The floor of a 5.8 kg wheeled robot carries its drives, casters and electronics.

Datum: plate centre; x sideways, y lengthwise; underside 62 mm above the floor.

1. It fits inside an oval shell, about 322 × 287, under six M4 inserts at (±151, 0) and (±75.5, ±116).
2. Two 80 mm wheels, axles 40 mm above the floor, occupy x = ±100 to ±122 and rise through the plate.
3. M4 screws for the drive brackets: (79, −22), (79, 7), (−79, 22), (−79, −7).
4. Casters at (0, ±108): four M4 screws each, 32 mm apart both ways; 42 mm square tops, trail 14 mm. Unloaded, they touch the floor together with the wheels.
5. Electronics pillars, M3: (±46, ±75).
6. Cable bushes for 10 mm holes: (80, −86), (−80, 86).
7. In floor dips of 1 mm the driven wheels must keep at least a third of the 57 N weight.
8. Hands reach in during service. Ten a year.

Need 7 decides the design: the casters must give way under load. I let the plate itself do this. Each caster stands on a tongue 46 mm wide, freed by a 4 mm slot on three sides and rooted 40 mm from the centre, between 20 mm relief holes.

I estimate 18 N/mm a tongue, including the bending of the plate around it; this is to be tested. A 1 mm dip then leaves 57 − 2 × 18 = 21 N on the wheels. With the wheels just lifted, a caster takes 28.5 N at up to 82 mm from the root: 28.5 × 82 / 69 mm³ = 34 MPa, low for 5052-H32. A printed tongue would creep under steady load.

The plate is 3 mm thick and 319 × 285 mm, laser cut without tooling. The wheel openings, 27 × 74 mm, clear the wheels by at least 2.5 mm. Clinch nuts hold the casters' screws. Outline and cut-outs are chamfered 0.4 mm on both faces, for the hands.

The model, in CadQuery:

```python
"""Base plate."""

import math
import cadquery as cq

TRACK = 220
SIDES = (1, -1)                               # left, right
CLEAR = {3: 3.4, 4: 4.5}
CLINCH_HOLE = 5.4
GEARBOX = (32, 46, 22)
MOTOR_POST = 3
PLATE_T = 3
PLATE = (159.5, 142.5)
PLATE_END_R = 133
EDGE_BREAK, LEAF_CORNER_R = 0.4, 2            # chamfer on both faces of the plate's outline and cut-outs; where a slot opens into its relief
PLATE_SCREWS = [(151 * math.cos(math.radians(a)), 134 * math.sin(math.radians(a))) for a in range(0, 360, 60)]
WHEEL_CUT = (27, 74)
WHEEL_HUB_Z = 3
WHEEL_HUB_BODY = (15, 9)
WHEEL_HUB_FLANGE = (27, 4)
WHEEL_MOTOR_X = TRACK / 2 - WHEEL_HUB_Z - WHEEL_HUB_BODY[1] - WHEEL_HUB_FLANGE[1]
BRACKET_NUTS = [(-15, -22), (-15, 7)]
CASTER_Y = 108
CASTER_PITCH = 32
LEAF_W, LEAF_ROOT, LEAF_SLOT, LEAF_RELIEF = 46, 40, 4, 20     # the plate's two tongues that carry the casters, about 18 N a mm
GROMMET_AT, GROMMET_HOLE = (WHEEL_MOTOR_X - MOTOR_POST - GEARBOX[2] / 2, -86), 10
PILLARS = [(x, y) for x in (-46, 46) for y in (-75, 75)]
CASTER_SCREWS = [(x, side * CASTER_Y + y) for side in SIDES for x in (-CASTER_PITCH / 2, CASTER_PITCH / 2) for y in (-CASTER_PITCH / 2, CASTER_PITCH / 2)]
BRACKET_SCREWS = [(side * (WHEEL_MOTOR_X + x), side * y) for side in SIDES for x, y in BRACKET_NUTS]
GROMMETS = [(side * GROMMET_AT[0], side * GROMMET_AT[1]) for side in SIDES]


def leaf_slot():
    x, end = LEAF_W / 2, CASTER_Y + LEAF_W / 2
    out_x, out_end, out_r = x + LEAF_SLOT, end + LEAF_SLOT, 4 + LEAF_SLOT
    relief_r = LEAF_RELIEF / 2
    relief_x = x + relief_r
    # The corner's arc touches the slot's outer side and the relief
    run = relief_x - out_x - LEAF_CORNER_R
    rise = math.sqrt((relief_r + LEAF_CORNER_R) ** 2 - run ** 2)
    share = relief_r / (relief_r + LEAF_CORNER_R)
    corner_y = LEAF_ROOT + rise
    touch_x, touch_y = relief_x - share * run, LEAF_ROOT + share * rise
    return (
        cq.Workplane("XY")
        .moveTo(x, LEAF_ROOT)
        .lineTo(x, end - 4)
        .tangentArcPoint((x - 4, end), relative=False)
        .lineTo(4 - x, end)
        .tangentArcPoint((-x, end - 4), relative=False)
        .lineTo(-x, LEAF_ROOT)
        .threePointArc((-x - LEAF_RELIEF, LEAF_ROOT), (-touch_x, touch_y))
        .tangentArcPoint((-out_x, corner_y), relative=False)
        .lineTo(-out_x, out_end - out_r)
        .tangentArcPoint((out_r - out_x, out_end), relative=False)
        .lineTo(out_x - out_r, out_end)
        .tangentArcPoint((out_x, out_end - out_r), relative=False)
        .lineTo(out_x, corner_y)
        .tangentArcPoint((touch_x, touch_y), relative=False)
        .threePointArc((x + LEAF_RELIEF, LEAF_ROOT), (x, LEAF_ROOT))
        .close()
        .extrude(PLATE_T)
    )


def base_plate():
    """Each caster stands on a springy tongue, so that the driven wheels keep their load on an uneven floor."""
    (a, b), r = PLATE, PLATE_END_R
    side_r = ((a - r) ** 2 + b ** 2 - r ** 2) / (2 * (b - r))
    turn = math.atan2(side_r - b, a - r)
    x, y = a - r + r * math.cos(turn), r * math.sin(turn)     # where an end arc meets a side arc
    wheel_cuts = (
        cq.Workplane("XY")
        .rarray(TRACK + 2, 1, 2, 1)
        .rect(*WHEEL_CUT)
        .extrude(PLATE_T)
        .edges("|Z")
        .fillet(4)
    )
    slot = leaf_slot()
    plate = (
        cq.Workplane("XY")
        .moveTo(x, -y)
        .threePointArc((a, 0), (x, y))
        .threePointArc((0, b), (-x, y))
        .threePointArc((-a, 0), (-x, -y))
        .threePointArc((0, -b), (x, -y))
        .close()
        .extrude(PLATE_T)
        .cut(wheel_cuts)
        .cut(slot)
        .cut(slot.rotate((0, 0, 0), (0, 0, 1), 180))
    )
    # Outline and cut-outs are chamfered; the round holes are covered, and those of the clinch nuts must stay square
    plate = plate.faces("|Z").edges().chamfer(EDGE_BREAK)
    for spots, d in ((PLATE_SCREWS, CLEAR[4] + 1), (BRACKET_SCREWS, CLEAR[4]), (CASTER_SCREWS, CLINCH_HOLE), (PILLARS, CLEAR[3]), (GROMMETS, GROMMET_HOLE)):
        plate = plate.cut(cq.Workplane("XY").pushPoints(spots).circle(d / 2).extrude(PLATE_T))
    return plate


result = base_plate()
```
